- Removable lid and load floor of a mobile robot: 20 kg on top, rain of spray from the tyres. 200 a year.
- Datum: the plane it rests on, midway between the wheels; x to the right as seen from the front, y rearward, mm.
- It rests on three cross members, at y −131, 50 and 280, and is held by M5 screws at x ±290, y −200, −135, 50, 285. The tub scatters by 0.75.
- Front panel's top edge: y −308, 26 down. Rear panel's top: y 346, 22 down, leaning forward at 50° to the horizontal. Foam seals both.
- Fenders start at x ±305, 11 down, and fall outward at 25°.
- Front handle: legs 4 × 70 pass through at x ±245, y −131. A foam collar, glued under the deck, seals round each leg.
- Rear handle: M6 at x ±195, y 257 and 303.
- Cross members: M4 at (±200, −131) and (±258, 305).
- Cable grommet for a 20 hole at (−40, −40); M6 aerial at (−266, −62).

Cross members carry the payload, so the deck itself can be one 2 mm sheet of 5052, powder-coated. Its job is to shed water past every joint below.

The top is 642 × 621 mm, with a skirt bent down at 50° all round. At the rear that makes it parallel to the panel's top, and at the front it comes down to the panel's edge, with about 2 mm for squeezed foam at both. The skirt falls 26 mm, and at the sides it ends about 2 mm above the fenders.

The corners are clipped by 12 mm and have small skirts of their own. Eight bends then close the edge with fine open seams, and no corner needs welding or grinding.

The leg slots are 6 × 73 mm, so the handle's legs have at least 1 mm of room on every side. The M5 screws get 6.5 mm holes. There is also a spare 3.4 mm hole at (147, −31).

The model, in build123d:

```python
"""Deck. Its top face is z = 0, 2 mm above the plane it rests on; x and y are as in the brief."""

import math
from build123d import *

SIDES = (1, -1)


def sin(degrees):
    return math.sin(math.radians(degrees))


def cos(degrees):
    return math.cos(math.radians(degrees))


def tan(degrees):
    return math.tan(math.radians(degrees))


SHEET = 2
PLATE = 4
CLEAR = {3: 3.4, 4: 4.5, 5: 5.5, 6: 6.6, 8: 9}
COVER_HOLE = 6.5
TAB_X = 290
DECK_X = 321
DECK_FRONT = -290
DECK_REAR = 331
DECK_CLIP = 12
SKIRT_ANGLE = 50
SKIRT_L = 34.5
DECK_SCREWS_Y = (-200, -135, 50, 285)
GROMMET_AT = (-40, -40)
GROMMET_HOLE = 20
AERIAL_AT = (-266, -62)
AERIAL_HOLE = 6.5
BLANK_AT = (147, -31)  # a spare hole, shut by an M3 screw
FRONT_BRIDGE_Y = -131
FRONT_BRIDGE_X = 247
FRONT_BRIDGE_W = 70
REAR_BRIDGE_Y = 280
FOOT_BOLT_X = 195
BOLT_Y = 23
MEMBER_SCREW_X, REAR_MEMBER_SCREW = 200, (258, 305)
LEG_X = FRONT_BRIDGE_X - PLATE / 2
LEG_ROOM = 1


def pair(x, y):
    return [(side * x, y) for side in SIDES]


def four(x, y):
    return pair(x, y) + pair(x, -y)


def moved(points, by):
    return [(x + by[0], y + by[1]) for x, y in points]


DECK_SCREWS = [(side * TAB_X, y) for side in SIDES for y in DECK_SCREWS_Y]
FOOT_SCREWS = moved(four(FOOT_BOLT_X, BOLT_Y), (0, REAR_BRIDGE_Y))
MEMBER_SCREWS = pair(MEMBER_SCREW_X, FRONT_BRIDGE_Y) + pair(*REAR_MEMBER_SCREW)


def setback(angle, t=SHEET, r=None):
    """From the corner of two outer faces to where the bend begins."""
    return ((r or t) + t) * tan(angle / 2)


def fold(face, a, b, angle, t=SHEET, r=None):
    """Adds a bend along the edge a to b, which runs clockwise round a facet; the metal lies under the facet's plane, and a positive angle bends it down.
    Gives the plane of the next facet: x along the edge from its middle, y away from the bend."""
    start, end, up = face.from_local_coords(a), face.from_local_coords(b), face.z_dir
    along, r = (end - start).normalized(), r or t
    axis = Axis(start - up * (r + t), -along) if angle > 0 else Axis(start + up * r, along)
    revolve(Face(Wire.make_polygon([start, end, end - up * t, start - up * t])), axis, abs(angle))
    middle = axis.position + ((start + end) / 2 - axis.position).rotate(Axis((0, 0, 0), axis.direction), abs(angle))
    return Plane(middle, along, up.rotate(Axis((0, 0, 0), axis.direction), abs(angle)))


def pierce(face, places, d, t=SHEET):
    """Round holes through one facet."""
    with BuildSketch(face) as holes:
        with Locations(*places):
            Circle(d / 2)
    extrude(holes.sketch, amount=t, dir=-face.z_dir, mode=Mode.SUBTRACT)


back, gap = setback(SKIRT_ANGLE), 0.3
x, front, rear, clip = DECK_X - back, DECK_FRONT + back, DECK_REAR - back, DECK_CLIP
corners = [Vector(p) for p in ((-x + clip, front), (-x, front + clip), (-x, rear - clip), (-x + clip, rear), (x - clip, rear), (x, rear - clip), (x, front + clip), (x - clip, front))]
length = SKIRT_L - back
mitre = [((SHEET * sin(SKIRT_ANGLE) + down * cos(SKIRT_ANGLE)) * tan(22.5) + gap / 2, down) for down in (SHEET, length)]
with BuildPart() as deck:
    with BuildSketch():
        Polygon(*corners[::-1], align=None)
        with Locations(*pair(LEG_X, FRONT_BRIDGE_Y)):  # for the front bridge's legs
            RectangleRounded(PLATE + 2 * LEG_ROOM, FRONT_BRIDGE_W + 2 * LEG_ROOM + 1, 2, mode=Mode.SUBTRACT)
    extrude(amount=-SHEET)
    for a, b in zip(corners, corners[1:] + corners[:1]):
        short, half = (b - a).normalized() * gap, (b - a).length / 2 - gap
        with BuildSketch(fold(Plane.XY, a + short, b - short, SKIRT_ANGLE)):
            Polygon((-half, 0), (half, 0), *[(half + x, y) for x, y in mitre], *[(-half - x, y) for x, y in mitre[::-1]], align=None)
        extrude(amount=-SHEET)
    pierce(Plane.XY, DECK_SCREWS, COVER_HOLE)
    pierce(Plane.XY, FOOT_SCREWS, CLEAR[6])
    pierce(Plane.XY, MEMBER_SCREWS, CLEAR[4])
    pierce(Plane.XY, [BLANK_AT], CLEAR[3])
    pierce(Plane.XY, [GROMMET_AT], GROMMET_HOLE)
    pierce(Plane.XY, [AERIAL_AT], AERIAL_HOLE)

result = deck.part
```
